A thin polyester ribbon, 1.0 wide and 0.0045 thick, pulls a small finger round its joint. When the finger bends toward the ribbon, the pull would peel it off. This piece lies on top of the ribbon and holds it down.

The finger's root is 2.1 deep. Across it, 0.8 below the pivot, runs an open round seat of 0.25 radius whose floor is 0.2 from the mid-plane. The root is 0.6 thick there, so the seat is 0.1 deep; it prints 0.1 small across. The middle 1.2 of the root's 2.1 is cleared for the ribbon; the 0.45 at either end is there to carry you.

The ribbon bears on the piece with up to 20 mN and wraps on and off it as the finger swings, about 1,000 times a week in warm saline. Keep the ribbon's bending strain under 1.5%. The piece goes in last, from the side, after the ribbon has been drawn taut. We need 60 a year.

A plain round rod is enough. Bending strain is half the ribbon's thickness over the radius: 0.00225 / 0.2 = 1.1% on a 0.4 mm rod. A 0.3 mm rod would reach the 1.5% limit. The 0.5 mm seat prints at about 0.4 and, being open, still takes the rod, but with nothing to spare.

The length of 2.1 matches the root, so each end lies in the seat over its full 0.45 and is bonded there. With 0.02 left under it for ribbon and adhesive, the rod sinks 0.08 into the seat and is 0.32 wide at the root's face. 20 mN on 2 × 0.45 × 0.32 mm is 0.07 MPa, which is little for the adhesive.

Clear acrylic lets light through to cure the adhesive while the ribbon is held taut. The rod is turned with a fine feed, because the ribbon runs on its surface, and parted off.

The part in build123d (millimetres):

```python
"""Keeper. Laid on a ribbon, and bonded by its two ends in the root's seat.

It takes the pull when the finger bends toward it, so that the ribbon's bond is never peeled and the ribbon never folded.

The rod is built about its own middle and stands along Z; in the finger it lies level across the root."""

from build123d import *

ROOT_W = 2.1
KEEPER_R = 0.2

with BuildPart() as keeper:
    with BuildSketch():
        Circle(KEEPER_R)
    extrude(amount=ROOT_W / 2, both=True)

result = keeper.part
```
